A folding crank on a coffee mill needs a permanent hinge that keeps the same stiffness for years. The arm, 11 mm wide with 3.7 mm holes, sits between two steel ears, each 1 mm thick, whose inner faces are 12.1 mm apart. The near ear has a 3.7 mm hole and the far one 2.7 mm. A wave washer of 3.7 mm bore lies on each side of the arm. The washers give the right friction at 0.55 mm thick and go flat at 0.4 mm, so fastening must not draw the ears together. Pushing on the jammed crank loads the hinge with 66 N along its axis. The pin is in plain view on a polished crank, gets wet, and is never taken out. 30,000 are needed yearly.

Friction here depends on the distance between the ears, so the pin must set it and not the riveting force. Its 3.5 mm shank is 13.1 mm long under the head: through the near ear and up to the inside of the far one, where it stops. Only a 2.5 mm tail goes on through the far ear.

The tail is hollow, 1.6 mm inside, so it rolls over to 4 mm with little force and does not bend the ear. Its ring of metal is 2.9 mm² in section, and 66 N puts only about 23 MPa on it.

I choose 304 stainless, which is soft enough to roll and does not rust. Cold heading forms head, shank and tail without waste. The visible head is 6.5 mm across and 1.8 mm high with a rounded edge, and it is polished to match the crank.

The model, in CadQuery:

```python
"""Hinge pin."""

import cadquery as cq

SHEET = 1
EDGE = 0.5
ARM_W = 11
ARM_GAP = 0.55
PIN_D, PIN_HEAD_D, PIN_HEAD_H = 3.5, 6.5, 1.8
PIN_TAIL_D, PIN_HOLLOW_D, ROLL_D, ROLL_H = 2.5, 1.6, 4, 0.6  # beyond the pin's shoulder its hollow tail is rolled over the far ear
BRACKET_W = ARM_W + 2 * (ARM_GAP + SHEET)

head = cq.Workplane("XY").circle(PIN_HEAD_D / 2).extrude(PIN_HEAD_H)
shank = cq.Workplane("XY").circle(PIN_D / 2).extrude(-(BRACKET_W - SHEET))
tail = cq.Workplane("XY").circle(PIN_TAIL_D / 2).extrude(-BRACKET_W)
roll = cq.Workplane("XY", origin=(0, 0, -BRACKET_W)).circle(ROLL_D / 2).extrude(-ROLL_H)
hollow = (
    cq.Workplane("XY", origin=(0, 0, SHEET / 2 - BRACKET_W))
    .circle(PIN_HOLLOW_D / 2)
    .extrude(-(SHEET + ROLL_H))
)

pin = (
    head.union(shank)
    .union(tail)
    .union(roll)
    .faces("<Z or >Z")
    .edges()
    .fillet(EDGE)
    .cut(hollow)
)

result = pin
```
